Inside a small potted terminal box, each pole needs a conductor that links a copper tail, a diode and an outgoing lead. One design must serve both poles. Datum: centre of the box floor, z up, x towards the lead.

- Pegs of 2 mm rise from the floor at x = 15.5, y = ±3.
- Keep 4 mm between the poles, which mirror each other about x = 0.
- The diode's tab, 10 mm wide, lies on one pole from x = 2 to 11.2. Its legs stand on the other, at y = ±2.54, up to x = 4.4.
- The tail, 5 mm wide in x and 0.3 mm thick, rises at x = 24, y = 0 and is folded sideways for soldering.
- The lead's 2.5 mm2 core arrives along x at z = 6.9.
- Ribs stand at x = 32.4, y = ±5.6 to ±6.9, up to z = 8.4, to back the part if the lead is pulled.
- Flat floor 16.6 mm wide; height free to z = 13.
- 5.6 A; the diode sheds 1.8 W.
- 40,000 a year.

Heat rather than current sets the width. At 15 x 0.8 mm the copper still has 8 mm2 beside the peg holes, so 5.6 A is only 0.7 A/mm2. The broad plate spreads the diode's 1.8 W into the potting.

The plate starts at x = 2, half of the 4 mm gap. Holes of 2.5 mm give the pegs play. An 8 x 3 mm slot lets the tail through, with 6 mm of flat copper beside it to solder the fold on.

At x = 32 the end turns up into a lug, 9.9 mm high, with a 2.8 mm eye on the lead's axis. The core goes straight in, without a bend. The lug's full width faces both ribs at no more than 0.4 mm. The bend's inner radius equals the sheet's thickness.

Everything is symmetrical about y = 0, so the same part, turned round, serves the other pole. A progressive die pierces, bends and parts it off; tin plating keeps it solderable.

CAD program (CadQuery, mm):

```python
"""Contact. A plate for diode and tail, with an upright solder lug for the lead; z = 0 lies on the floor of the box."""

import cadquery as cq

SLOT_L, SLOT_W = 8, 3  # for the tail
TAIL_X = 24
FLOOR = 1.6
PEG_X = 15.5
PEG_Y = 3
PEG_HOLE = 2.5
CONTACT_W, CONTACT_T, CONTACT_GAP, CONTACT_R = 15, 0.8, 4, 0.8
LUG_X, LUG_H, EYE_D = 32, 11.5, 2.8
GLAND_Z = 8.5

contact = (
    cq.Workplane("XZ")
    .moveTo(CONTACT_GAP / 2, 0)
    .lineTo(LUG_X - CONTACT_T - CONTACT_R, 0)
    .tangentArcPoint((LUG_X, CONTACT_T + CONTACT_R), relative=False)
    .lineTo(LUG_X, LUG_H - FLOOR)
    .lineTo(LUG_X - CONTACT_T, LUG_H - FLOOR)
    .lineTo(LUG_X - CONTACT_T, CONTACT_T + CONTACT_R)
    .tangentArcPoint((LUG_X - CONTACT_T - CONTACT_R, CONTACT_T), relative=False)
    .lineTo(CONTACT_GAP / 2, CONTACT_T)
    .close()
    .extrude(CONTACT_W / 2, both=True)
    .copyWorkplane(cq.Workplane("XY"))
    .pushPoints([(PEG_X, -PEG_Y), (PEG_X, PEG_Y)])
    .circle(PEG_HOLE / 2)
    .cutBlind(CONTACT_T)
    # the tail comes up through this slot
    .copyWorkplane(cq.Workplane("XY", origin=(TAIL_X, 0, 0)))
    .slot2D(SLOT_L, SLOT_W)
    .cutBlind(CONTACT_T)
    .copyWorkplane(cq.Workplane("YZ", origin=(LUG_X, 0, GLAND_Z - FLOOR)))
    .circle(EYE_D / 2)
    .cutBlind(-CONTACT_T)
)

result = contact
```
